- Fills the gap round a syringe's finger flange, between two plates that are clamped over it by nuts on three rods.
- Flange: 2 mm thick, 50 mm across, with two flats 42 mm apart.
- From the syringe's axis, y up, angles from +x: the flats face 160 and 340 degrees. The rods are M3, at (0, 31) and (±24, -23).
- To change the syringe, a user slackens the nuts but leaves the rods in place. The syringe then slides out sideways toward 160 degrees, and this part must come with it.
- It keeps the barrel from turning. The piston's thrust goes from the flange straight into the plate ahead.
- Pool water; 20 a year.

It must be as thick as the flange: thinner, and the nuts would bend the plates over the flange; thicker, and the syringe would rattle. Laser-cut 2 mm acrylic sheet comes close, but extruded sheet may be off by 0.2 mm, and cast sheet by more. So measure flange and sheet before cutting, and take a sheet that is no thinner than the flange and at most 0.2 mm thicker.

The opening copies the flange with 0.3 mm of play all round, and its flats stop the barrel from turning. Since the opening is closed, the syringe takes the spacer along.

The rods stay, so the spacer may only hook over them. Each rod hole is open toward 340 degrees, the trailing side, and the rods leave through these mouths as the part moves out. At (24, -23) a 3.4 mm slot is enough. At the other two rods everything outside the slot goes as well, since a thin prong there would snap.

These cuts leave 2.1 mm of ring near the top rod and 2.8 mm near the lower one. The part carries only clamping pressure, but should be handled with care when it is loose.

The model, in CadQuery:

```python
"""Flange spacer. Lies round the syringe's flange, clamped between the two plates. It only hooks over the rods, and comes out with the syringe when three nuts are slack."""

import math
import cadquery as cq

M3_CLEAR = 3.4
TOP_Z = 31
LOWER_Y = 24
LOWER_Z = -23
RODS = [(0, TOP_Z), (-LOWER_Y, LOWER_Z), (LOWER_Y, LOWER_Z)]
PLATE_R = 31
LOBE_R = 5.5
SEAT_PLAY = 0.3
WAY_OUT = 160  # degrees about the axis: the syringe comes out sideways, between the top rod and the one at (-24, -23)
FLANGE_D, FLANGE_FLATS, FLANGE_T = 50, 42, 2


def is_lobe_corner(edge):
    """An upright edge where a lobe meets the disc, not the disc's seam on +x."""
    c = edge.Center()
    return abs(math.hypot(c.x, c.y) - PLATE_R) < 0.01 and abs(c.y) > 0.01


def plate_outline():
    """A disc with a lobe for each tie rod."""
    return (
        cq.Workplane("XY")
        .circle(PLATE_R)
        .extrude(FLANGE_T)
        .pushPoints(RODS)
        .circle(LOBE_R)
        .extrude(FLANGE_T)
        .edges("|Z")
        .filter(is_lobe_corner)
        .fillet(12)
        .cut(cq.Workplane("XY").pushPoints(RODS).circle(M3_CLEAR / 2).extrude(FLANGE_T))
    )


def syringe_flange(play=0):
    flats = cq.Workplane("XY").rect(2 * FLANGE_D, FLANGE_FLATS + play).extrude(FLANGE_T)
    return cq.Workplane("XY").circle((FLANGE_D + play) / 2).extrude(FLANGE_T).intersect(flats)


plate = plate_outline().cut(
    syringe_flange(2 * SEAT_PLAY).rotate((0, 0, 0), (0, 0, 1), WAY_OUT - 90)
)
for (x, y), outward in zip(RODS, (-1, 1, 0)):
    slot = (
        cq.Workplane("XY")
        .center(-PLATE_R, outward * LOBE_R)
        .rect(2 * PLATE_R, M3_CLEAR + 2 * LOBE_R * abs(outward))
        .extrude(FLANGE_T)
        .rotate((0, 0, 0), (0, 0, 1), WAY_OUT)
        .translate((x, y, 0))
    )
    plate = plate.cut(slot)

result = plate
```
